We need the outer of two concentric poles that carry a magnet's flux into steel sheet. It is also part of the front wall of an air cylinder. The datum is its working face; sizes run rearward.

- A non-magnetic ring, 14.51 mm across, sits inside from 0.5 to 2.15 mm. Its 12.9 mm nose reaches the face. Air pushes it forward; with the piston's thrust and the sheet's pull that can be 230 N.
- Behind the ring, the piston's 14.3 mm steel nose comes in to 2.65 mm. It may wander 0.2 mm sideways and must pass its flux to the pole.
- A rubber pad grips the pole with a bead 19 mm inside, from 1.2 to 2.8 mm.
- A cover with a 20.2 mm opening and a 26 mm seat bears at 4.8 mm. The body's spigot, with an O-ring of 22 x 1 mm, bears at 6.35 mm.

Total forward load is 500 N at proof pressure. Oil and damp are usual. Yearly need: 3,000.

Flux and pressure both pass through this piece, so it is steel: 11SMnPb30, low in carbon and quick to turn. Nickel of 5 µm keeps rust off, and the press fit allows for it.

The bore behind the ring is 14.9 mm. That leaves 0.3 mm round the piston's nose, close enough for flux and clear of its 0.2 mm wander. The ring is pressed in from behind into a 14.5 mm seat and stops on a ledge 0.5 mm thick. Its shear area is π x 14.5 x 0.5 = 23 mm², so 230 N gives 10 MPa, and no air load hangs on the press fit.

The neck is 20 mm across, with a 19 mm groove for the pad's bead. At the rear a flange of 25.93 mm fills the cover's seat. It is 1.58 mm thick in a space of 1.55 mm, so the cover clamps it. Flange, seal face, bore and ring seat are turned in one chucking, which keeps them true to each other.

The model, in OpenSCAD:

```openscad
// Outer pole.

$fn = 96;

LEAD = 0.3;  // lead-in chamfer
THIN_EDGE = 0.15;  // broken edge on flange, bore and ledge
NIP = 0.03;  // the pole's flange is so much thicker than its seat
SPIGOT_D = 26;
SPIGOT_PLAY = 0.07;
LIP_T = 2;
PAD_T = 3;
AIR_GAP = 0.2;  // 0.05 to 0.35, from the pad +-0.1, the cover's lip +-0.03 and the pole's shoulder +-0.02
POLE_D = 20;
POLE_H = 6.35;
POLE_BORE = 14.9;
PAD_GROOVE_D = 19;
PAD_GROOVE_W = 1.6;
JOINING_D = 14.5;
JOINING_T = 2.15;
LEDGE_D = 13;
LEDGE_T = 0.5;
FLANGE_Z = PAD_T + LIP_T - AIR_GAP - NIP;
PAD_GROOVE_Z = PAD_T - PAD_GROOVE_W - AIR_GAP;

// The section of a round piece, from [diameter, z] corners.
module half_section(points) {
    polygon([for (p = points) [p[0] / 2, p[1]]]);
}

// The section of a plain ring or groove.
module band(inner, outer, z, width) {
    translate([inner / 2, z])
        square([(outer - inner) / 2, width]);
}

flange = SPIGOT_D - SPIGOT_PLAY;

module pole() {
    rotate_extrude()
        difference() {
            half_section([
                [LEDGE_D, 0],
                [POLE_D - 2 * LEAD, 0],
                [POLE_D, LEAD],
                [POLE_D, FLANGE_Z],
                [flange - 2 * LEAD, FLANGE_Z],
                [flange, FLANGE_Z + LEAD],
                [flange, POLE_H - THIN_EDGE],
                [flange - 2 * THIN_EDGE, POLE_H],
                [POLE_BORE + 2 * THIN_EDGE, POLE_H],
                [POLE_BORE, POLE_H - THIN_EDGE],
                [POLE_BORE, JOINING_T + LEAD],
                [JOINING_D, JOINING_T],
                [JOINING_D, LEDGE_T],
                [LEDGE_D + 2 * THIN_EDGE, LEDGE_T],
                [LEDGE_D, LEDGE_T - THIN_EDGE]
            ]);
            band(PAD_GROOVE_D, flange, PAD_GROOVE_Z, PAD_GROOVE_W);
        }
}

pole();
```
